Please design the wheel body between a soft tyre and a gearmotor's shaft. A classroom robot has two, so 10,000 a year.

Distances run along the axle from the tyre's middle, outward positive.

- Tyre: 67 across, 27 wide. Its two inner ledges have a free bore of 48.8 and end at ±11.3; beyond them are recesses 52 across.
- Shaft: acetal, 5.4 across, with two flats 3.7 apart from −16.5 to −8.5. The round part ends at −16.5.
- Gearbox face at −17.7. Two screw heads, 5.6 across, rise to −15.3 at 22.3 from the axis.

Each wheel carries 3.2 N and up to 0.18 N m. Pupils must be able to push it on and pull it off by hand, many times, yet it mustn't wobble or drop off in use. It will be knocked against furniture.

The shaft fit decides this part. A plain tight socket would depend on fractions of a tenth, so the socket's mouth is 0.2 loose on the flats and four sharp ribs close it to 3.5, 0.1 tight on each side. The ribs give way before the hub does. A cone leads the shaft in.

With ribs on the flats alone, the wheel would wobble. Across the round sides the socket is 5.6 at its mouth and a little over 5.4 at its floor, on a 5.4 shaft. A sideways knock that overcame the ribs' friction would tilt the wheel by almost 1°, about 0.5 each way at the tread. So each round side has a sharp rib along its middle too, the two 5.3 apart from tip to tip, 0.05 tight on each side.

Ribs that have given way don't grow back. Later fittings rely on the little spring they keep, and a slightly thinner shaft may find none. The hold after many fittings is therefore unproven, and so is the freedom from wobble: the first moulded wheels must be pushed on and pulled off many times, on thin shafts too, and still stay on and not wobble before the mould is passed.

I mould it in ABS. Two slides form the tyre's seat: 50 across between 52 mm lips, 22.6 apart, so the tyre is stretched by 1.2 and held sideways.

The hub reaches in to −16.5, where the flats begin, and stays 1.2 off the gearbox. The rim itself ends at −12.5, clear of the screw heads. A hole through the hub's outer part keeps it from being a solid core.

Five pairs of spokes, 1.9 wide at their foot, join hub and rim. They deepen from about 3.5 at the hub to almost 7 at the rim. Five round pockets mark the hub's face.

CAD program (CadQuery, mm):

```python
"""Rim."""

import cadquery as cq

RIM_W, RIM_SEAT_D, RIM_LIP_D, RIM_LIP = 25, 50, 52, 1.2
SPOKES, SPOKE_FLOOR, SPOKE_STEP, HUB_FACE, HUB_D = 5, 5, 15, 8.5, 16.6
SPOKE = [(6.5, 1), (16, 2.1), (24.2, 1.8), (24.2, 3.7), (16, 4), (6.5, 2.9)]
HUB_END, HUB_BOSS_D, LUG_R = -16.5, 9.2, 6
TT_SHAFT, TT_FLATS, TT_REACH = 5.4, 3.7, 8              # TT gearmotor shaft
SOCKET_PLAY, CRUSH, ROUND_CRUSH = 0.2, 0.2, 0.1         # across the socket's mouth, its ribs on the flats and those on the round sides
CRUSH_RIB, CRUSH_SPAN = 0.3, 3.4                        # a three-cornered rib from its middle to its edge, and from rib to rib
DRAFT = 1


def level(z):
    return cq.Workplane("XY", origin=(0, 0, z))


def turned(points):
    return cq.Workplane("XZ").polyline(points).close().revolve(360, (0, 0, 0), (0, 1, 0))


def both(half):
    return -half, half


def flatted(d, flats):
    """A circle with two flats, which face along the plane's x."""
    return cq.Sketch().circle(d / 2).rect(flats, d, mode="i")


half, seat, lip = RIM_W / 2, RIM_SEAT_D / 2, RIM_LIP_D / 2

spoke = (
    level(SPOKE_FLOOR)
    .polyline(SPOKE).close()
    .polyline([(r, -w) for r, w in reversed(SPOKE)]).close()
    .extrude(half - SPOKE_FLOOR, taper=2.5)
)
part = spoke
for i in range(1, SPOKES):
    part = part.union(spoke.rotate((0, 0, 0), (0, 0, 1), i * 360 / SPOKES))

# the dish of the spokes
dish = (
    cq.Workplane("XZ")
    .moveTo(seat, 11.8)
    .lineTo(seat, RIM_W)
    .lineTo(0, RIM_W)
    .lineTo(0, HUB_FACE)
    .lineTo(HUB_D / 2, HUB_FACE)
    .lineTo(SPOKE_STEP - 0.1, 10.4)
    .lineTo(SPOKE_STEP, 10.8)
    .threePointArc((20, 11.6), (seat, 11.8))
    .close()
    .revolve(360, (0, 0, 0), (0, 1, 0))
)
part = part.cut(dish)

part = part.union(turned([
    (23.8, -half), (lip, -half), (lip, RIM_LIP - half - 0.1), (seat, RIM_LIP - half), (seat, half - RIM_LIP), (lip, half - RIM_LIP + 0.1), (lip, half),
    (24.4, half), (23.8, half - 1), (23.6, SPOKE_FLOOR), (22.6, SPOKE_FLOOR)]))
part = part.union(level(SPOKE_FLOOR).circle(HUB_D / 2).extrude(HUB_FACE - SPOKE_FLOOR, taper=2))
part = part.union(level(SPOKE_FLOOR).circle((HUB_BOSS_D + 0.6) / 2).extrude(HUB_END - SPOKE_FLOOR, taper=DRAFT))

lugs = level(HUB_FACE).polarArray(LUG_R, 180 / SPOKES, 360, SPOKES).circle(1.3).extrude(-2.2)
part = part.cut(lugs)

floor = HUB_END + TT_REACH
socket = (
    level(HUB_END)
    .placeSketch(flatted(TT_SHAFT + SOCKET_PLAY, TT_FLATS + SOCKET_PLAY))
    .extrude(TT_REACH, taper=0.6)
)
part = part.cut(socket)

# Four ribs press on the TT shaft's flats and two on its round sides; their sharp edges give way before the hub does
flat_ribs = (
    level(HUB_END)
    .pushPoints([((CRUSH - TT_FLATS) / 2 - CRUSH_RIB, y) for y in both(CRUSH_SPAN / 2)])
    .polygon(3, 2 * CRUSH_RIB)
    .extrude(TT_REACH)
)
round_rib = (
    level(HUB_END)
    .pushPoints([((ROUND_CRUSH - TT_SHAFT) / 2 - CRUSH_RIB, 0)])
    .polygon(3, 2 * CRUSH_RIB)
    .extrude(TT_REACH)
)
for angle in (0, 180):
    part = part.union(flat_ribs.rotate((0, 0, 0), (0, 0, 1), angle))
    part = part.union(round_rib.rotate((0, 0, 0), (0, 0, 1), angle + 90))

part = part.cut(turned([(0, HUB_END), (TT_SHAFT / 2 + 0.4, HUB_END), (TT_FLATS / 2 - 0.2, HUB_END + 1), (0, HUB_END + 1)]))
part = part.cut(turned([(0, floor), (1.6, floor), (2, HUB_FACE), (0, HUB_FACE)]))

result = part
```
